Fitters open a motor's terminal box on site to connect it, and once the lid is back on, the joint must keep out dust and hose water at up to 40 °C. The box rim is 98 mm square outside, 3 mm wide on three sides and 6 mm on the cable side; measured from the box's centre lines, M5 lid screws stand at 43.5 mm both ways in corner columns whose inner faces lie at 36 mm, and metal lands round the screws reach in to 39.3 mm and hold lid and rim 1.6 mm apart. The lid's skirt leaves 98.8 mm inside for the seal, of which 20,000 a year are required.

The screws stand in the corners of the rim, and water can run down their holes. The seal therefore passes inside them: the 98 mm square has a 10 mm notch at each corner, and whatever gets past a screw head stays outside the dry room.

Each notch clears the metal lands by 0.3 mm, so the rubber can't get under them and hold the lid up. Between notch and column face 3 mm of rubber remains. Along the straight sides the strip is 4 mm wide, and on the cable side it is 6 mm, the full width of the rim there.

The lands leave a gap of 1.6 mm. Rubber 2 mm thick is thus squeezed by 20%, however hard the fitter tightens the screws.

The outline is flat, so a steel-rule die cuts it in one piece from nitrile rubber sheet, with no joints at the corners to leak.

CAD program (OpenSCAD, mm):

```openscad
// Lid gasket.

$fn = 96;

BOX_W = 98;
GLAND_WALL = 6;
LID_SCREWS = 87;
COLUMN_R = 7.5;
// the lands between lid and rim reach this far inward from the screws' centres
STOP_R = 4.2;
STOP_PLAY = 0.3;
GASKET_W = 4;
GASKET_T = 2;

eps = 0.01;

// Closes a right-hand half outline with its mirror image.
function both_halves(half) =
    concat(half, [for (i = [len(half) - 1 : -1 : 0]) [-half[i].x, half[i].y]]);

// A polygon with its inner corners rounded.
module outline(points, radius) {
    offset(r = -radius)
        offset(delta = radius)
            polygon(points);
}

// The opening at the box's rim, between the four screw columns.
module box_mouth(wall) {
    side = BOX_W / 2 - wall;
    front = BOX_W / 2 - GLAND_WALL;
    column = LID_SCREWS / 2 - COLUMN_R;
    half = [
        [column, -front], [column, -column], [side, -column],
        [side, column], [column, column], [column, side]
    ];
    outline(both_halves(half), COLUMN_R - 1);
}

// The gasket follows the box's rim and passes inside the screws.
module lid_gasket_edge() {
    edge = BOX_W / 2;
    notch = LID_SCREWS / 2 - STOP_R - STOP_PLAY;
    half = [
        [notch, -edge], [notch, -notch], [edge, -notch],
        [edge, notch], [notch, notch], [notch, edge]
    ];
    outline(both_halves(half), STOP_R);
}

module gasket() {
    difference() {
        linear_extrude(GASKET_T)
            lid_gasket_edge();
        translate([0, 0, -eps])
            linear_extrude(GASKET_T + 2 * eps)
                box_mouth(GASKET_W);
    }
}

gasket();
```
